- **Job:** keep the inner rings of two ball bearings apart on the axle of a carrier's drive wheel.
- **Datum:** the axle's line and the face of the first inner ring.
- **Axle:** 25.01 mm, ground for the bearings, which are pressed on over it.
- **Bearings:** 6205, 25 x 52 x 15. The second inner ring's face lies 37 from the first. The rings' flat faces run from 26.2 to 32.4 in diameter; seals and balls lie outside that.
- **Around it:** a second spacer between the outer rings, bore 46, also 37 long. It stands still while this one turns.
- **Load:** up to 1.2 kN along the axle when the wheel scrubs sideways.
- **Surroundings:** closed housing, a trace of grease.
- **Quantity:** 600 a year.

Only the length has to be exact. At 37 it equals the outer spacer, so a sideways push does not squeeze the balls between rings that stand at different distances. The sleeve is turned from C45, parted off and then faced to length, which makes both ends square.

The bore of 25.5 slides over the ground axle without touching its bearing seats. The outside of 31 stays within the rings' flat faces, so it cannot rub on a seal, and is 7.5 away from the standing spacer all round.

With edges broken by 0.3, each end bears on a ring from 26.2 to 30.4 in diameter, 187 mm². The push of 1.2 kN makes 6 MPa there. Blackening is enough against rust in a closed housing and adds no thickness worth counting.

The part in CadQuery (millimetres):

```python
"""Inner spacer."""

import cadquery as cq

HUB_BEARING = (25, 52, 15)
HUB_SPACER = 37


spacer = (
    cq.Workplane("XY")
    .circle(31 / 2)
    .circle((HUB_BEARING[0] + 0.5) / 2)
    .extrude(HUB_SPACER)
    .edges("%CIRCLE")
    .chamfer(0.3)
)

result = spacer
```
